- Seals a plastic cover to the back of a cast robot elbow against coolant mist and dust.
- Flat joint; datum is the elbow axis at mid-width, y across, z up. The outline's corners lie at y ±55, z -47; y ±55, z 56; and y ±28, z 79. It bulges to about z -49 and z 81 in the middle, and the corners are blended.
- The casting's edge is about 4.5 mm wide, the cover's edge only 2.5 mm.
- Four screws at y ±44, z 12 and z -37. Round each, a 7 mm collar on the cover passes through the joint and stops it at a gap of 0.8 mm.
- The cover is removed for service, with little force on its thin rim.
- 1,200 a year, plus spares.

A thin plastic rim between four screws cannot press hard, so the seal must be soft. I cut it from closed-cell foam, 1.2 mm thick. The collars stop the joint at 0.8 mm, which squeezes the foam by a third.

The band follows the outline 0.1 mm inside its edge and is 4.9 mm wide. The cover's 2.5 mm edge therefore still lands on foam if the gasket lies a little off.

At each screw the band widens into an eye with a 7.2 mm hole for the 7 mm collar. The eyes seal round the screws and place the gasket, but they do not hold it while the cover goes on: they are loose on the collars, which are only 0.8 mm high, and some 200 mm of band round the top has no eye. Before it is made, the foam must therefore be ordered with one self-adhesive face, which is stuck to the cover's edge with the eyes over the collars. Everything is flat and of one thickness, so a steel-rule die cuts it in one stroke.

CAD program (FreeCAD, mm):

```python
"""Elbow gasket, drawn flat: the drawing's x and y are the elbow's y and z, and its z is the thickness, from the casting to the cover."""

import math
import FreeCAD as App
import Part
from FreeCAD import Vector

GASKET = 1.2
COLLAR_D = 7
ELBOW_R = 48
ELBOW_SEAM = (55, 80, 28, 24)  # half width, top, half width of the top, depth of the bevel
ELBOW_SCREWS = [(-44, 12), (44, 12), (-44, -37), (44, -37)]


def tangents(arcs):
    """For each arc (u, v, radius), the direction of the line that leaves it for the next."""
    return [math.atan2(b[1] - a[1], b[0] - a[0]) + math.asin((a[2] - b[2]) / math.dist(a[:2], b[:2])) for a, b in zip(arcs, [*arcs[1:], arcs[0]])]


def outline(arcs):
    """A closed line of arcs (u, v, radius) and their tangents, anticlockwise."""
    ways, edges = tangents(arcs), []
    on = lambda arc, way: Vector(arc[0] + arc[2] * math.sin(way), arc[1] - arc[2] * math.cos(way), 0)
    for k, arc in enumerate(arcs):
        turn = (ways[k] - ways[k - 1]) % math.tau
        edges += [Part.Arc(on(arc, ways[k - 1]), on(arc, ways[k - 1] + turn / 2), on(arc, ways[k])).toShape(),
                  Part.LineSegment(on(arc, ways[k]), on(arcs[(k + 1) % len(arcs)], ways[k])).toShape()]
    return Part.Wire(edges)


def soft_section(corners, inset=0):
    """A polygon (u, v, size), anticlockwise, whose corners are blended over that size."""
    points, edges, ends = [Vector(u, v, 0) for u, v, _ in corners], [], []
    ways = [(b - a).normalize() for a, b in zip(points, [*points[1:], points[0]])]
    inward = [Vector(-w.y, w.x, 0) for w in ways]
    points = [p + (inward[k - 1] + inward[k]) * (inset / (1 + inward[k - 1].dot(inward[k]))) for k, p in enumerate(points)]
    for k, p in enumerate(points):
        near = [(points[k - 1], corners[k - 1][2]), (points[(k + 1) % len(points)], corners[(k + 1) % len(points)][2])]
        ends.append([p + (q - p) * (corners[k][2] / max((q - p).Length, 1.05 * (corners[k][2] + size))) for q, size in near])
    for k, p in enumerate(points):
        blend = Part.BezierCurve()
        blend.setPoles([ends[k][0], p, ends[k][1]])
        edges += [blend.toShape(), Part.LineSegment(ends[k][1], ends[(k + 1) % len(points)][0]).toShape()]
    return Part.Wire(edges)


def elbow_section(inset=0):
    half, top, flat, bevel = ELBOW_SEAM
    low = -ELBOW_R
    right = [(half, low + 1, 9), (half, top - bevel, 7), (flat, top - 1, 9)]
    return soft_section([(0, low - 1, 12), *right, (0, top + 1, 12), *[(-y, z, s) for y, z, s in right[::-1]]], inset)


def lobe(screw, edge, r):
    """The eye round a screw, drawn out to the nearest point of the gasket's edge."""
    nearest = edge.distToShape(Part.Vertex(*screw, 0))[1][0][0]
    return [(*screw, r), (nearest.x, nearest.y, r + 0.5)]


outer = elbow_section(0.1)
inner = elbow_section(5)
screws = ELBOW_SCREWS

lobes = [Part.Face(outline(lobe(screw, outer, COLLAR_D / 2 + 3.2))) for screw in screws]
opening = Part.Face(inner).cut(lobes)
holes = [Part.Face(Part.Wire(Part.makeCircle(COLLAR_D / 2 + 0.1, Vector(*screw, 0)))) for screw in screws]
profile = Part.Face(outer).cut([*opening.Faces, *holes])

result = profile.Faces[0].extrude(Vector(0, 0, GASKET))
Part.show(result)
```
